An arm-support spring box turns about a shaft at the wearer's shoulder. This part takes the shaft's torque out through the cover to the link that leads to the back.

Datum: shaft axis, outer face of the shaft's bearing; z outward, link toward −x; mm.
- Shaft: hexagon 9.94 across flats, 9 high, M4 thread in its end.
- Bearing inner ring, 12 to 15.8 in diameter: the only seat allowed.
- Sponge seal with a 15 bore rubs at z 0.9 to 2.2.
- Cover: opening 17; it reaches z 6.3.
- Link: 4.2 plate seated at z 13, its edge at x −22.5; M5 screws at (−29, ±14).
- Plastic cap on the same face: M2.5 screws at (−17, ±10).
- Torque 5.6 N·m in use, 40 N·m at the overhead stop.
- 1,000 a year.

The cover leaves a 17 mm hole, so the part is a narrow neck under a flat plate, milled in one piece from bar.

The neck is 15.6 mm across. That stays on the 15.8 mm inner ring and stretches the 15 mm seal a little. It is 7 mm long, which holds the plate 0.7 mm above the cover's rim.

A blind hexagon socket is broached into it, leaving 2.5 mm of floor for the M4 screw to pull on. At 40 N·m the edges of the flats press with roughly 300 MPa. That calls for 7075-T6 and rules out a softer alloy.

The plate is 6 mm thick, enough thread for the M5 screws. It is round about the shaft and runs straight back to x −35, past the link screws. Five 8 mm pockets, 4.5 mm deep, on the side away from the link take out weight.

CAD program (build123d, mm):

```python
"""Hub arm. z 0 is the plate's underside, 7 mm above the outer face of the shaft's bearing; the neck runs down to that face."""

import math
from collections import namedtuple
from build123d import *

PITCH = {2.5: 0.45, 3: 0.5, 4: 0.7, 5: 0.8, 10: 1}  # ISO coarse threads, and M10 x 1
CLEAR = {2.5: 2.9, 3: 3.4, 4: 4.5, 5: 5.5}  # ISO 273, medium
REAMED = (0.2, 0.6)  # a reamed hole is drilled so much smaller, and deeper if it is blind
LINK_SCREWS = [(-29, -14), (-29, 14)]  # from the flexion axis
CROWN_Z = 44.5
BEARING_W = 6
BEARING_Z = (1.5, 31.5)  # where the shaft's two bearings begin, from the arm side of the box; the neck seats on the second
SEAT_Z = BEARING_Z[1] + BEARING_W
HUB_HEX = 10
NECK_D = 15.6
ARM_Z, ARM_T, ARM_R, ARM_L, ARM_FLOOR = CROWN_Z, 6, 20, 35, 2.5
CAP_SCREWS = [(-17, -10), (-17, 10)]
DOWN = (Align.CENTER, Align.CENTER, Align.MAX)
FLIP = Rot(180, 0, 0)


def sin(angle):
    return math.sin(math.radians(angle))


def cos(angle):
    return math.cos(math.radians(angle))


def polar(radius, angle, about=(0, 0)):
    return (about[0] + radius * cos(angle), about[1] + radius * sin(angle))


Holes = namedtuple("Holes", "name kind d depth spots z mouth face blind", defaults=(0, Pos(), False))  # they run down the z of face


def sink(*patterns):
    """Cuts patterns of holes, each with its chamfer or countersink; a blind thread is drilled three pitches deeper."""
    for holes in patterns:
        with Locations(*[holes.face * Pos(x, y, holes.z) for x, y in holes.spots]):
            Cylinder(holes.d / 2, holes.depth, align=DOWN, mode=Mode.SUBTRACT)
            if holes.mouth:
                Cone(holes.d / 2, holes.mouth / 2, (holes.mouth - holes.d) / 2, align=DOWN, mode=Mode.SUBTRACT)
            if holes.kind == "tap" and holes.blind:
                Cylinder((holes.d - PITCH[holes.d]) / 2, holes.depth + 3 * PITCH[holes.d], align=DOWN, mode=Mode.SUBTRACT)
            if holes.kind == "ream" and holes.blind:
                Cylinder(round(holes.d - REAMED[0], 1) / 2, holes.depth + REAMED[1], align=DOWN, mode=Mode.SUBTRACT)


def outline(corners):
    """A face from corners (x, y) or (x, y, radius)."""
    turn = sum(a[0] * b[1] - a[1] * b[0] for a, b in zip(corners, [*corners[1:], corners[0]]))
    with BuildSketch() as sketch:
        Polygon(*[c[:2] for c in corners[:: 1 if turn > 0 else -1]], align=None)
        for x, y, radius in (c for c in corners if len(c) > 2):
            fillet(sketch.vertices().sort_by_distance((x, y, 0))[0], radius)
    return sketch.face()


def twin(corners):
    """Corners of one half, followed by their mirror image across x."""
    return [*corners, *[(c[0], -c[1], *c[2:]) for c in corners[::-1] if c[1]]]


def hexagon(af, z, depth, x=0):
    """A hexagon socket from z downward, or upward if depth is negative."""
    with BuildSketch(Plane((x, 0, z))) as section:
        RegularPolygon(af / 2, 6, major_radius=False)
    extrude(section.sketch, amount=-depth, mode=Mode.SUBTRACT)


NECK_L = ARM_Z - SEAT_Z  # the neck seats on the bearing's inner ring
HUB_HEX_L = NECK_L + ARM_T - ARM_FLOOR - 1
HUB_ARM_HOLES = [
    Holes("pilot of the broach", "flat", HUB_HEX, HUB_HEX_L + 1, [(0, 0)], NECK_L, HUB_HEX + 2, FLIP, True),
    Holes("centre screw", "drill", CLEAR[4], NECK_L + ARM_T, [(0, 0)], NECK_L, face=FLIP),
    Holes("link screws", "tap", 5, ARM_T, LINK_SCREWS, ARM_T),
    Holes("cap screws", "tap", 2.5, ARM_T, CAP_SCREWS, ARM_T),
    Holes("lightening holes", "flat", 8, ARM_T - 1.5, [polar(13.5, 45 * k) for k in range(-2, 3)], ARM_T, blind=True),
]

with BuildPart() as arm:
    with BuildSketch():
        Circle(ARM_R)
        add(outline(twin([(0, ARM_R), (-ARM_L, ARM_R, 5)])))
    extrude(amount=ARM_T)
    Cylinder(NECK_D / 2, NECK_L, align=DOWN)
    sink(*HUB_ARM_HOLES)
    hexagon(HUB_HEX, -NECK_L, -HUB_HEX_L)

result = arm.part
```
